Design the small gear that turns a palletizing robot's tool. It sits on a servo motor's shaft and drives a 75-tooth gear of module 2, whose axis is 105 mm away and whose 20 mm wide teeth lie from 24 to 44 mm below the motor's face. The shaft is 22 mm in diameter from 6 to 42 mm below the face, with a 6 × 6 × 25 key and an M6 thread in its end. The motor goes in from above with the gear on it, through a 110 mm bore. Peak torque is 23 N m, reversing, in grease. 200 a year.

With 105 mm between the axes and 75 teeth opposite, 30 teeth remain. Their root is 55 mm across, so the 22 mm shaft fits right inside the toothed part and the piece stays short. The tips, at 64 mm, pass the 110 mm bore.

The teeth are 22 mm wide, 1 mm over the mating gear on each side. The tooth force is only 23 / 0.030 = 770 N. Above them a 40 mm hub reaches up to the shaft's shoulder and leaves 6.4 mm over the keyway.

The shaft ends 42 mm down, so the piece runs on to 53 mm as a 36 mm boss. That makes an 11 mm floor, which an M6 screw pulls against the shaft's end. The keyway stops 3 mm short of that floor. In a plain 22 mm bore it would end against solid steel, where the tool that cuts it can't run out and its chips don't break off. So the last 3 mm of the bore, from 39 to 42 mm down, are a groove 29 mm in diameter, which clears the keyway's corners at 27.9 mm and leaves 13 mm of steel under the tooth roots. It is turned and hobbed from 16MnCr5, case-hardened for the reversing contact, and its bore is ground after hardening.

The part in CadQuery (millimetres):

```python
"""Wrist pinion."""

import math
import cadquery as cq

LEAD = 0.8  # lead-in chamfer of seats, spigots and shaft ends
CLEAR = {3: 3.4, 4: 4.5, 5: 5.5, 6: 6.6, 8: 9, 10: 11, 12: 13.5, 16: 17.5, 20: 22}  # clearance holes


def polar(r, angle):
    return r * math.cos(math.radians(angle)), r * math.sin(math.radians(angle))


MODULE = 2
BACKLASH = 0.12
T_PINION_TEETH = 30
T_GEAR_W = 20
T_GEAR_Z = -44

# the motor's shaft end
END = 22
END_L = 42
KEY = (6, 6, 25)
END_SCREW = 6


def teeth(count, z0, z1):
    """An involute spur wheel, 20 degrees, with a tooth on +x."""
    pitch = count * MODULE / 2
    base, root, tip = pitch * math.cos(math.radians(20)), pitch - 1.25 * MODULE, pitch + MODULE

    def involute(r):
        a = math.acos(min(base / r, 1))
        return math.degrees(math.tan(a) - a)

    def half(r):
        return math.degrees((math.pi * MODULE / 2 - BACKLASH) / (2 * pitch)) + involute(pitch) - involute(r)

    def spot(r, side, tooth):
        return polar(r, 360 * tooth / count + side * half(r))

    start = max(base, root)
    middle = (start + tip) / 2
    wheel = cq.Workplane("XY", origin=(0, 0, z0)).moveTo(*spot(root, -1, 0))
    for k in range(count):
        if start > root:
            wheel = wheel.lineTo(*spot(start, -1, k))
        wheel = (
            wheel.threePointArc(spot(middle, -1, k), spot(tip, -1, k))
            .lineTo(*spot(tip, 1, k))
            .threePointArc(spot(middle, 1, k), spot(start, 1, k))
        )
        if start > root:
            wheel = wheel.lineTo(*spot(root, 1, k))
        wheel = wheel.lineTo(*spot(root, -1, k + 1))
    return wheel.close().extrude(z1 - z0)


SOCKET_MOUTH = -6  # where a motor's shaft steps down to its end
T_PINION_END = T_GEAR_Z - 9
RUN_OUT_D = 29  # a groove at the bore's floor, wider than the keyway's corners

KEYWAY_REACH = END / 2 + KEY[1] * 0.4 + 0.2
KEYWAY_LENGTH = KEY[2] + 8  # from the bore's mouth to 2 past the key


def make_wrist_pinion():
    z0, z1 = T_GEAR_Z - 1, T_GEAR_Z + T_GEAR_W + 1
    keyway_end = SOCKET_MOUTH - KEYWAY_LENGTH

    # Bored for the motor's shaft, against whose end a screw draws it.
    pinion = (
        teeth(T_PINION_TEETH, z0, z1)
        .union(cq.Workplane("XY", origin=(0, 0, T_PINION_END)).circle(36 / 2).extrude(z0 - T_PINION_END))
        .union(cq.Workplane("XY", origin=(0, 0, z1)).circle(40 / 2).extrude(SOCKET_MOUTH - z1))
        .faces(">Z")
        .workplane()
        .cboreHole(CLEAR[END_SCREW], END, END_L + SOCKET_MOUTH)
        .faces(">Z")
        .edges(cq.selectors.RadiusNthSelector(0))
        .chamfer(LEAD)
    )

    # The keyway takes a DIN 6885 key.
    keyway = cq.Workplane("XY", origin=(0, 0, keyway_end)).box(
        KEYWAY_REACH, KEY[0], KEYWAY_LENGTH, centered=(False, True, False)
    )
    # the keyway's tool runs out here
    run_out = cq.Workplane("XY", origin=(0, 0, -END_L)).circle(RUN_OUT_D / 2).extrude(keyway_end + END_L)
    return pinion.cut(keyway).cut(run_out)


result = make_wrist_pinion()
```
